Grip on wet, soapy glass is the job of this endless belt, on which a window cleaning robot drives and climbs: each belt is pressed on the pane with 30 N, pulls 12 N when climbing and runs at 67 mm/s. It goes round two wheels 90 mm apart, each with 18 tooth gaps of 5 mm pitch (T5 form, 1.5 deep), and in mm from a wheel's axis the belt's seat is at 14, the wheel's flanges end at 15.2 and stand 16.4 apart, the glass is at 16 and a hood at 17; on the lower run a skid lies 3.6 above the glass. An aramid cord band, 12 wide and 0.6 thick, lies with its inner face on the 14 mm seat line and is to be bonded in, and the yearly need is 100,000.

The cord takes the pull, so the rubber has only to grip, mesh and stand water and detergent. EPDM meshes and stands both, and I vulcanise it over the cord on a toothed core. The cord first gets an adhesive dip made for EPDM, because bare aramid hardly bonds to rubber.

The grip is still open. Climbing takes a friction coefficient of 12/30 = 0.4, and soap can bring rubber on glass below that. Before the belt's mould is ordered, a sample of the grooved tread in this EPDM must be pulled along a wet, soapy pane under 30 N; if it slips at 12 N or less, the compound or the tread has to change.

The round trip is 36 pitches on the straights and 18 on the wheels, 54 teeth and 270 mm. The belt is 16 mm wide, 0.2 mm clear of each flange. Its back is 2 mm thick, from the seat to the glass, so the tread stands 0.8 mm proud of the flanges.

The teeth are 1.2 mm high. That keeps them 0.4 mm under the skid, which can then back the lower run, and makes them higher than the 1 mm gap to the hood, so the belt can't jump a tooth.

Water has to leave the contact, so the tread has a cross groove 0.6 mm deep behind every tooth. There the tooth makes up for the rubber that is cut away, and 0.8 mm still covers the cord.

The model, in CadQuery:

```python
"""Track belt. T5 teeth inside, and a tread with a drain groove behind every tooth.

The origin is midway between the wheels' axes, which run along z at x = -45 and x = 45; z = 0 is the middle of the belt's width.
"""

import cadquery as cq

AXLE_X = 45
AXLE_H = 16
BELT_PITCH = 5
WHEEL_TEETH = 18
BELT_W = 16
BELT_LAND_R = 14
BELT_TOOTH_H = 1.2
CORD_W, CORD_T = 12, 0.6


def make_loop(outer_r, width):
    return (
        cq.Workplane("XY", origin=(0, 0, -width / 2))
        .slot2D(2 * (AXLE_X + outer_r), 2 * outer_r)
        .slot2D(2 * (AXLE_X + BELT_LAND_R), 2 * BELT_LAND_R)
        .extrude(width)
    )


def make_bars(points, places):
    bar = cq.Workplane("XY", origin=(0, 0, -BELT_W / 2)).polyline(points).close().extrude(BELT_W).val()
    return cq.Workplane("XY").newObject([bar.moved(place) for place in places])


step = 360 / WHEEL_TEETH
straight = [(k + 0.5) * BELT_PITCH - AXLE_X for k in range(round(2 * AXLE_X / BELT_PITCH))]
places = [cq.Location((x, 0, 0), (0, 0, 1), turn) for x in straight for turn in (90, 270)]
places += [
    cq.Location((0, 0, 0), (0, 0, 1), end) * cq.Location((AXLE_X, 0, 0), (0, 0, 1), (k + 0.5) * step - 90)
    for end in (0, 180)
    for k in range(WHEEL_TEETH // 2)
]
tip = BELT_LAND_R - BELT_TOOTH_H
teeth = make_bars(
    [(tip, -0.88), (tip + 0.9, -1.25), (BELT_LAND_R + 0.2, -1.25), (BELT_LAND_R + 0.2, 1.25), (tip + 0.9, 1.25), (tip, 0.88)],
    places,
)
grooves = make_bars(
    [(AXLE_H - 0.6, -0.45), (AXLE_H + 0.2, -0.65), (AXLE_H + 0.2, 0.65), (AXLE_H - 0.6, 0.45)],
    places,
)
cord = make_loop(BELT_LAND_R + CORD_T, CORD_W)

result = make_loop(AXLE_H, BELT_W).union(teeth).cut(grooves).cut(cord)
```
